- The turning body of a robot for 235 kg loads: it swings on upright axis 1 and carries the arm on level axis 2.
- Datum: axis 1 at the gear unit's fixed face; x forward, y left, z up.
- Gear unit 1 enters from below: body 284 mm across, flange seat at z = 52, 24 M10 on a 308 mm circle. Its motor stands at (0, 150) on z = 180, pilot 100 mm.
- Axis 2 runs along y through x = 490, z = 535. Gear unit 2: body 340 mm, flange seat at y = −151, 24 M12 on a 368 mm circle. Its motor sits on the axis at y = −45, pilot 100 mm.
- A spring unit, 284 mm wide round y = −265, swings on 40 mm pins at x = −83, z = 418. It pulls forward with up to 41 kN, 31° above level.
- Peak loads: 26 kN m of tilt on axis 1, 14 kN m of torque on axis 2.
- End stops: a 50 mm pin, set 90 mm deep from z = 30 at x = 232, y = 0, stops axis 1 and yields at some 100 kN. Buffers on a lug of the arm, 275 mm from axis 2, meet two ribs just past the arm's travel of 65° back and 85° forward.
- Oil inside both gear chambers. 300 a year.

Two gear chambers, two motor seats and a pair of spring cheeks have to hold their places to each other. One ductile-iron casting does that without joints. It is cast on its side round cores.

A hollow platform, from z = 118 to 188 at y = −45, surrounds axis 1. Its top is 22 mm thick there, and the draft thins it to 15 mm under the outer cheek. From the platform a 25 mm web rises to a drum of 242 mm radius round axis 2. The drum lies between y = −45 and −197, so the bores of gear unit and motor are cut in one set-up.

The spring sets the cheeks. Half of 41 kN has a level part of 17.5 kN, 237 mm above the platform at the outer cheek: 4.1 kN m on a foot about 125 × 39 mm, or some 41 MPa. A buttress along the platform's edge backs the outer cheek, which has no web beside it. The cheeks stand 285 mm apart.

The model, in FreeCAD:

```python
"""Frame."""

import math
import FreeCAD as App
import Part
from FreeCAD import Vector

PITCH = {3: 0.5, 4: 0.7, 5: 0.8, 6: 1, 8: 1.25, 10: 1.5, 12: 1.75, 16: 2, 20: 2.5, 24: 3, 36: 4}  # ISO 261
DRAFT = 1.2
CENTRE = ((0, 0),)


class Holes:
    def __init__(self, plane, spots, d, mouth, end, through=False, pitch=0, lead=0):
        self.plane, self.spots, self.d, self.mouth, self.end = plane, tuple(spots), d, mouth, end
        self.through, self.pitch, self.lead = through, pitch, lead


def axes(origin, x_dir, z_dir):
    """The placement with its x and z along these directions."""
    x, z = Vector(*x_dir).normalize(), Vector(*z_dir).normalize()
    return App.Placement(Vector(*origin), App.Rotation(x, z.cross(x), z, "ZXY"))


XY = App.Placement()
YZ = axes((0, 0, 0), (0, 1, 0), (1, 0, 0))


def drilled(plane, spots, d, mouth, end):
    return Holes(plane, spots, d, mouth, end, True)


def tapped(plane, spots, d, mouth, end, through=False, pitch=0):
    return Holes(plane, spots, d, mouth, end, through, pitch or PITCH[d])


def gauge_hole(at, out):
    """Reamed, one on each side of every joint: the two pins of a mastering gauge go into them at the axis's zero only"""
    return Holes(App.Placement(at, App.Rotation(Vector(0, 0, 1), out)), CENTRE, 6, 1.5, -7)


def polar(r, angle, about=(0, 0)):
    return about[0] + r * math.cos(math.radians(angle)), about[1] + r * math.sin(math.radians(angle))


def circle(r, count, first=0, about=(0, 0)):
    return tuple(polar(r, first + 360 * k / count, about) for k in range(count))


def both_sides(*spots):
    return tuple((x, side * y) for x, y in spots for side in (1, -1))


def symmetric(*discs):
    """An outline's corner circles (x, y, r), from those with y >= 0."""
    return (*discs, *((x, -y, r) for x, y, r in discs[::-1] if y))


def shifted(discs, by):
    return tuple((x + by[0], y + by[1], *rest) for x, y, *rest in discs)


def swung(discs, angle, about=(0, 0)):
    """Corner circles, turned through an angle and set down at a place."""
    return tuple((*polar(y, angle + 90, polar(x, angle, about)), r) for x, y, r in discs)


SHOULDER = (490, 535)  # from the carrier face of axis 1
LOWER_ARM = 1075
RANGE = {"swing": (-170, 170), "shoulder": (-65, 85), "elbow": (-180, 70), "roll": (-300, 300), "bend": (-120, 120), "twist": (-360, 360)}
SIDE = axes((0, 0, 0), (1, 0, 0), (0, -1, 0))  # a link seen from its right; heights on it run to the right
JOINT_SIDE = 205  # carrier faces of axes 2 and 3, to the right of the middle
STOP_LUGS = {"shoulder": (275, 78, (0, 0)), "elbow": (228, 270, (0, LOWER_ARM))}  # radius, angle, and the axis in the arm
DAMPER_H = 40
OVERRUN = 1.5
LUG_HALF = 40
RIB_FROM = 135


def stop_rib(axis, angle, side, about=(0, 0)):
    """The rib that the lug's damper on that side meets when the lug stands at that angle."""
    r, face = STOP_LUGS[axis][0], LUG_HALF + DAMPER_H - 2
    corners = ((r - 85, face + 12), (r + 16, face + 12), (r + 4, face + 38), (r - 135, face + 66))
    return swung([(x, side * y, 12) for x, y in corners[::side]], angle, about)


MAIN_REDUCER = {"body": 142, "flange": 165, "nose": 10, "flange_to": 52}  # axes 1 and 3
MAIN_CASE = circle(154, 24, 7.5)
SHOULDER_CASE = circle(184, 24, 7.5)
LARGE_MOTOR = {"pilot": 100, "circle": 98}  # axes 1 to 3
MAIN_MOTOR = (150, 0)
MAIN_MOTOR_Z = 180
SHOULDER_MOTOR_Z = 160
SWING_DRIVE = axes((0, 0, 0), (0, 1, 0), (0, 0, 1))
SHOULDER_DRIVE = axes((SHOULDER[0], -JOINT_SIDE, SHOULDER[1]), (1, 0, 0), (0, 1, 0))
TRUNK = 30
CLIP_SCREW = 11


def clip_screw(at, way, d):
    return polar(d / 2 + CLIP_SCREW, way + 90, at)


STOP_CIRCLE = 232


def main_seat(plane, oil):
    """What the frame and the elbow housing both have for their hollow drive."""
    r, top = MAIN_REDUCER, MAIN_MOTOR_Z
    return dict(
        flange=Holes(plane, CENTRE, 2 * r["flange"] + 6, r["flange_to"] - 10, r["flange_to"]), case=Holes(plane, CENTRE, 2 * r["body"], r["flange_to"], 78, lead=1),
        case_screws=tapped(plane, MAIN_CASE, 10, r["flange_to"], r["flange_to"] + 18), bearing=Holes(plane, CENTRE, 100, 155, 177, lead=1),
        neck=Holes(plane, CENTRE, 80, 177, top + 9), bracket_seat=Holes(plane, (BRACKET_SEAT,), 104, top + 9, top),
        motor_seat=Holes(plane, (MAIN_MOTOR,), 228, top + 9, top), motor=Holes(plane, (MAIN_MOTOR,), LARGE_MOTOR["pilot"], top, 120, lead=1),
        motor_screws=tapped(plane, circle(LARGE_MOTOR["circle"], 4, 45, MAIN_MOTOR), 12, top, top - 16),
        bracket=tapped(plane, BRACKET_SCREWS, 6, top, top - 11), oil_seats=Holes(plane, oil, 20, top + 9, top - 6),
        oil=tapped(plane, oil, 12, top - 6, 154, True, 1.5))


MAIN_ROOM = ((0, 0), (171, 0), (170, 44), (166, 48), (138, 48), (138, 73), (143, 78), (160, 80), (168, 88), (168, 130), (143, 155), (0, 155))
BRACKET_SCREWS = ((11, -62), (11, -86))
BRACKET_SEAT = (22, -62)
FRAME_FACE, WEB_BACK, DRUM_BACK, DRUM_R = 45, 70, 197, 242  # to the right of the middle
PLATFORM_Z = (118, 188)
PLATFORM = ((520, -45, 40), (490, 62, 45), (60, 200, 72), (-95, 190, 72), (-140, -45, 65), (-235, -215, -100), (-90, -420, 40), (-30, -420, 40), (470, -250, 50))
SKIRT = ((0, 0, 186), (-165, -45, 26), (0, -2, 185), (165, -45, 26))
PINION_POCKET_R, PINION_POCKET_Z = 66, 107  # the wall and floor round the pinion of motor 1
STOP_BOSS, STOP_BOSS_Z, STOP_SOCKET, STOP_GROOVE = ((150, 0, 58), (STOP_CIRCLE, 0, 54)), 30, 90, 45
CRANK_ANGLE = 191.5
TRUNNION_DISTANCE = 585
TRUNNION = polar(TRUNNION_DISTANCE, CRANK_ANGLE, SHOULDER)
BALANCER_SIDE, CHEEK_GAP, CHEEK_T, CHEEK_PAD_R, CHEEK_PAD_H = 265, 285, 42, 29, 3
FRAME_WEB = ((-115, 165, 35), (505, 166, 42), (*SHOULDER, DRUM_R + 3), (-90, 495, 60))
FRAME_EAR = ((400, 720, 60), (500, 740, 60), (452, 812, 34))
FRAME_COLUMN = ((255, 172, 45), (503, 168, 40), (*SHOULDER, DRUM_R))
FRAME_POCKET = ((258, 215, 22), (530, 215, 22), (576, 298, 18), (*SHOULDER, -226), (268, 420, 16))
FRONT_STOP, REAR_STOP = (stop_rib("shoulder", STOP_LUGS["shoulder"][1] - end + side * OVERRUN, side, SHOULDER) for end, side in zip(RANGE["shoulder"][::-1], (-1, 1)))
FRAME_WINDOW = ((24, 218, 28), (88, 218, 28), (78, 440, 36), (24, 440, 28))
FRAME_RECESS, RECESS_DEPTH = ((-118, 308, 10), (-48, 308, 10), (-48, 456, 10), (-118, 456, 10)), 28
FRAME_RIM, FRAME_BOSS = ((-139, 180, 10), (-139, 500, 10)), (497, 206)
NEAR_CHEEK = ((-118, 170, 24), (-60, 170, 24), (-42, 300, 24), (-42, 462, 24), (-122, 462, 24))
FAR_CHEEK = ((-92, 163, 34), (-32, 163, 34), (*TRUNNION, 58))
BUTTRESS_LINE = axes((-30, -440, 0), (500, 170, 0), (170, -500, 0))
BUTTRESS, BUTTRESS_T = ((0, 174, 12), (430, 174, 12), (430, 182, 12), (0, 392, 12)), 22
BOARD_BOX, BOX_FACE, BOX_FLOOR, BOX_WALL = (340, 258), 70, -30, 14  # the pocket's middle; its face and floor, to the left
BOX, BOX_GLAND = symmetric((107, 50, 20), (-107, 50, 20)), (30, 280)
BOX_SCREWS = both_sides((114, 58), (0, 62), (-114, 58))
MEASURING_SCREWS = both_sides((79, 39), (0, 39), (-79, 39))
FRAME_CLIPS = (((110, 585), 64), ((444, 797), 40))  # the bundle's middle and heading, behind the web
NEAR_CHEEK_FACE, FAR_CHEEK_FACE = BALANCER_SIDE - CHEEK_GAP / 2 - CHEEK_T, BALANCER_SIDE + CHEEK_GAP / 2 + CHEEK_T
RING_SCREWS = circle(191, 8, 22.5)
SHOULDER_OIL = circle(145, 2, 90)
SUMP = (0, 90)  # the drain plug of axis 1
SHOULDER_GAUGE = 140  # the angle of the gauge holes of axis 2
FRAME_HOLES = dict(
    **main_seat(SWING_DRIVE, ((10, 95),)), drains=drilled(XY, ((290, 115), (200, -250), (-130, 195)), 9, PLATFORM_Z[1], 165),
    stop=Holes(XY, ((STOP_CIRCLE, 0),), 50, STOP_BOSS_Z, STOP_BOSS_Z + STOP_SOCKET, lead=2),
    stop_screw=tapped(YZ, [(0, STOP_BOSS_Z + STOP_GROOVE)], 10, STOP_CIRCLE + 53, STOP_CIRCLE + 24, True),
    swing_gauge=gauge_hole(Vector(0, -187, 30), Vector(0, -1, 0)),
    shoulder_gauge=gauge_hole(SIDE.multVec(Vector(*polar(239.5, SHOULDER_GAUGE, SHOULDER), 165)), SIDE.multVec(Vector(*polar(1, SHOULDER_GAUGE), 0))),
    web_lifts=tapped(SIDE, ((227, 599), (520, 752)), 16, FRAME_FACE, FRAME_FACE + 28), boss_lift=tapped(SIDE, [FRAME_BOSS], 16, -10, 18),
    sump_seat=Holes(SIDE, (SUMP,), 20, -189, -184), sump=tapped(SIDE, [SUMP], 12, -184, -166, True, 1.5),
    shoulder_flange=Holes(SHOULDER_DRIVE, CENTRE, 400, 44, 54), shoulder_case=Holes(SHOULDER_DRIVE, CENTRE, 340, 54, 82, lead=1),
    shoulder_screws=tapped(SHOULDER_DRIVE, SHOULDER_CASE, 12, 54, 75), shoulder_motor=Holes(SHOULDER_DRIVE, CENTRE, 100, SHOULDER_MOTOR_Z, 134, lead=1),
    shoulder_motor_screws=tapped(SHOULDER_DRIVE, circle(LARGE_MOTOR["circle"], 4, 45), 12, SHOULDER_MOTOR_Z, SHOULDER_MOTOR_Z - 16),
    shoulder_oil_seats=Holes(SHOULDER_DRIVE, SHOULDER_OIL, 20, SHOULDER_MOTOR_Z + 4, 154),
    shoulder_oil=tapped(SHOULDER_DRIVE, SHOULDER_OIL, 12, 154, 133, True, 1.5),
    ring=tapped(SHOULDER_DRIVE, RING_SCREWS, 6, SHOULDER_MOTOR_Z, SHOULDER_MOTOR_Z - 14),
    near_seat=Holes(SIDE, (TRUNNION,), 82, FRAME_FACE + RECESS_DEPTH, NEAR_CHEEK_FACE), near_bore=Holes(SIDE, (TRUNNION,), 40, NEAR_CHEEK_FACE, NEAR_CHEEK_FACE + CHEEK_T + 1, lead=1),
    near_screws=tapped(SIDE, circle(30, 3, 0, TRUNNION), 8, NEAR_CHEEK_FACE, NEAR_CHEEK_FACE + 14),
    far_bore=Holes(SIDE, (TRUNNION,), 40, FAR_CHEEK_FACE, FAR_CHEEK_FACE - CHEEK_T - 1, lead=1),
    far_screws=tapped(SIDE, circle(30, 3, 0, TRUNNION), 8, FAR_CHEEK_FACE, FAR_CHEEK_FACE - 14),
    box=tapped(SIDE, [(BOARD_BOX[0] + x, BOARD_BOX[1] + z) for x, z in BOX_SCREWS], 5, -BOX_FACE, 11 - BOX_FACE),
    board=tapped(SIDE, [(BOARD_BOX[0] + x, BOARD_BOX[1] + z) for x, z in MEASURING_SCREWS], 3, -BOX_FLOOR, 8 - BOX_FLOOR),
    gland=drilled(YZ, [BOX_GLAND], 44, BOARD_BOX[0] - 128, BOARD_BOX[0] - 109),
    clips=tapped(SIDE, [clip_screw(*c, TRUNK) for c in FRAME_CLIPS], 6, FRAME_FACE, WEB_BACK, True))


def belt(discs, less=0):
    """The outline round corner circles (x, y, r), anticlockwise; r < 0 is a hollow corner. less sets it in."""
    discs = [(Vector(x, y, 0), r - less) for x, y, r in discs]
    if len(discs) == 1:
        turned = App.Placement(discs[0][0], App.Rotation(Vector(0, 0, 1), 77))
        return Part.Wire([Part.makeCircle(discs[0][1])]).transformed(turned.toMatrix())
    pairs = list(zip(discs, discs[1:] + discs[:1]))
    normals = [math.atan2((b - a).y, (b - a).x) - math.acos((ra - rb) / (b - a).Length) for (a, ra), (b, rb) in pairs]
    on = lambda c, r, angle: c + Vector(math.cos(angle), math.sin(angle), 0) * r
    edges = []
    for k, ((a, ra), (b, rb)) in enumerate(pairs):
        turn = (normals[k] - normals[k - 1]) % math.copysign(math.tau, ra)
        edges.append(Part.Arc(on(a, ra, normals[k - 1]), on(a, ra, normals[k] - turn / 2), on(a, ra, normals[k])).toShape())
        edges.append(Part.LineSegment(on(a, ra, normals[k]), on(b, rb, normals[k])).toShape())
    return Part.Wire(edges)


def pad(plane, discs, foot, top, edge=0, draft=DRAFT, less=0):
    """A drafted boss on a belt outline, from the height foot to top, with its top edge rounded."""
    outline = belt(discs, less).translated(Vector(0, 0, foot))
    if draft:
        end = belt(discs, less + abs(top - foot) * math.tan(math.radians(draft))).translated(Vector(0, 0, top))
        boss = Part.makeLoft([outline, end], True, True)
    else:
        boss = Part.Face(outline).extrude(Vector(0, 0, top - foot))
    if edge:
        boss = boss.makeFillet(edge, [e for e in boss.Edges if all(abs(v.Z - top) < 1e-4 for v in e.Vertexes)])
    return boss.transformed(plane.toMatrix())


def spun(profile, plane=XY):
    """A solid of revolution about the plane's z, from a closed profile of (radius, z)."""
    points = [Vector(r, 0, z) for r, z in profile]
    solid = Part.Face(Part.makePolygon(points + points[:1])).revolve(Vector(0, 0, 0), Vector(0, 0, 1), 360)
    return solid.transformed(plane.toMatrix())


def drill(piece, *groups):
    """Cuts groups of holes into the piece. A blind thread's core goes two pitches deeper."""
    for h in groups:
        way = math.copysign(1, h.end - h.mouth)
        mouth = [(h.d / 2 + h.lead, h.mouth), (h.d / 2, h.mouth + way * h.lead)] if h.lead else [(h.d / 2, h.mouth)]
        core = [(core_size(h) / 2, h.end), (core_size(h) / 2, h.end + 2 * way * h.pitch)] if h.pitch and not h.through else []
        wall = [*mouth, (h.d / 2, h.end), *core]
        tool = spun([(0, h.mouth), *wall, (0, wall[-1][1])])
        piece = piece.cut([tool.transformed((h.plane * App.Placement(Vector(x, y, 0), App.Rotation())).toMatrix()) for x, y in h.spots])
    return piece.removeSplitter()


def core_size(h):
    return round(h.d - h.pitch, 1)


def wedge(plane, x0, x1, reach=600, draft=DRAFT):
    """All between x0 and x1 on a parting plane, narrowing by the draft to both sides of it."""
    lean = reach * math.tan(math.radians(draft))
    corners = ((x0, 0), (x0 + lean, -reach), (x1 - lean, -reach), (x1, 0), (x1 - lean, reach), (x0 + lean, reach), (x0, 0))
    slab = Part.Face(Part.makePolygon([Vector(x, -1500, z) for x, z in corners])).extrude(Vector(0, 3000, 0))
    return slab.transformed(plane.toMatrix())


def joined(piece, *others):
    return piece.fuse(list(others)).removeSplitter()


def seams(piece, *parents):
    """The edges of the piece that lie on no edge of its parents: where these meet."""
    old = Part.makeCompound([e for parent in parents for e in parent.Edges])
    found = []
    for e in piece.Edges:
        first, last = e.ParameterRange
        points = [e.valueAt(first + (last - first) * part) for part in (0.31, 0.57)]
        if any(old.distToShape(Part.Vertex(p))[0] > 1e-3 for p in points):
            found.append(e)
    return found


def frame_body():
    parting, near, far = axes((0, -FRAME_FACE, 0), (0, 0, 1), (0, 1, 0)), NEAR_CHEEK_FACE + CHEEK_T, FAR_CHEEK_FACE - CHEEK_T
    skirt = pad(XY, SKIRT, 0, 140, draft=0).common(wedge(parting, MAIN_REDUCER["nose"] - 2, 300))

    frame = pad(XY, PLATFORM, PLATFORM_Z[0] - 5, PLATFORM_Z[1] + 5, draft=0).common(wedge(parting, *PLATFORM_Z, draft=1.05))
    frame = frame.makeFillet(6, [e for e in frame.Edges if e.BoundBox.ZLength < 20 and e.BoundBox.XLength < 700])
    whole = joined(frame, skirt)
    frame = whole.makeFillet(6, seams(whole, frame, skirt))

    frame = joined(frame, pad(SIDE, FRAME_WEB, FRAME_FACE, WEB_BACK, 5))
    frame = joined(frame, pad(SIDE, FRAME_EAR, FRAME_FACE, WEB_BACK, 4, draft=3))
    column = pad(SIDE, FRAME_COLUMN, FRAME_FACE, DRUM_BACK, 18)
    whole = joined(frame, column)
    frame = whole.makeFillet(4, seams(whole, frame, column))
    pocket = pad(SIDE, FRAME_POCKET, DRUM_BACK + 1, WEB_BACK, 8, draft=2)
    whole = frame.cut(pocket).removeSplitter()
    frame = whole.makeFillet(6, seams(whole, frame, pocket))

    frame = joined(frame, *[pad(SIDE, rib, start, DRUM_BACK - 1, 4) for rib, start in ((FRONT_STOP, RIB_FROM), (REAR_STOP, WEB_BACK - 5))])
    frame = joined(frame, pad(SIDE, NEAR_CHEEK, FRAME_FACE + 5, near - CHEEK_PAD_H, 8))
    frame = joined(frame, pad(SIDE, FAR_CHEEK, far + CHEEK_PAD_H, FAR_CHEEK_FACE, 6))
    frame = joined(frame, pad(BUTTRESS_LINE, BUTTRESS, -BUTTRESS_T * 3 / 4, BUTTRESS_T / 4, 5, draft=11))
    frame = joined(frame, *[pad(SIDE, [(*TRUNNION, CHEEK_PAD_R)], face - way * CHEEK_PAD_H, face, draft=10) for face, way in ((near, 1), (far, -1))])
    frame = joined(frame, pad(SWING_DRIVE, [(*MAIN_MOTOR, PINION_POCKET_R)], 140, PINION_POCKET_Z, 6))
    frame = joined(frame, pad(XY, STOP_BOSS, 140, STOP_BOSS_Z, 6))
    frame = joined(frame, pad(SIDE, FRAME_RIM, FRAME_FACE, 5, 4), pad(SIDE, [(*FRAME_BOSS, 24), (FRAME_BOSS[0], 170, 24)], FRAME_FACE, -10, 6))
    frame = frame.cut(pad(SIDE, FRAME_RECESS, FRAME_FACE, FRAME_FACE + RECESS_DEPTH, 2, draft=2))
    frame = frame.cut(pad(SIDE, FRAME_WINDOW, WEB_BACK + 1, FRAME_FACE, draft=3))
    frame = joined(frame, pad(SIDE, shifted(BOX, BOARD_BOX), FRAME_FACE, -BOX_FACE))
    frame = joined(frame, pad(SIDE, shifted(symmetric((105, 8, 8), (-105, 8, 8)), (BOARD_BOX[0], PLATFORM_Z[1] - 2)), FRAME_FACE, 3 - BOX_FACE))
    frame = frame.cut(pad(SIDE, shifted(BOX, BOARD_BOX), -BOX_FACE - 10, -BOX_FLOOR, 2, draft=1.5, less=BOX_WALL))
    return frame.removeSplitter()


def frame_rooms():
    """The chamber of axis 1, the hollow under the platform, that in the stop pin's boss, and the chamber of axis 2."""
    under = pad(XY, PLATFORM, 90, 166, 6, draft=0, less=16)
    under = under.cut(pad(XY, [(0, 0, 196)], 80, 170, draft=0))
    under = under.cut(pad(SWING_DRIVE, [(*MAIN_MOTOR, 68)], 80, 170, draft=0))
    under = under.cut([pad(SWING_DRIVE, [(x, y, 20)], 170, 152, draft=0) for x, y in FRAME_HOLES["motor_screws"].spots])
    under = under.cut(pad(XY, [(-75, -440, 12), (-75, -100, 13)], 80, 170, draft=0))  # rib under the far cheek
    under = under.cut(pad(XY, STOP_BOSS, 80, 170, draft=0, less=-3)).removeSplitter()
    shoulder = ((0, 0), (203, 0), (202, 46), (198, 50), (166, 50), (166, 75), (174, 80), (174, 86), (198, 94), (198, 120), (183, 135), (0, 135))
    return spun(MAIN_ROOM, SWING_DRIVE), under, pad(XY, [(STOP_CIRCLE, 0, 21)], STOP_BOSS_Z - 10, 166, 6, draft=0), spun(shoulder, SHOULDER_DRIVE)


frame = frame_body()
for room in frame_rooms():
    frame = frame.cut(room).removeSplitter()
frame = drill(frame, *FRAME_HOLES.values())

result = frame
Part.show(result)
```
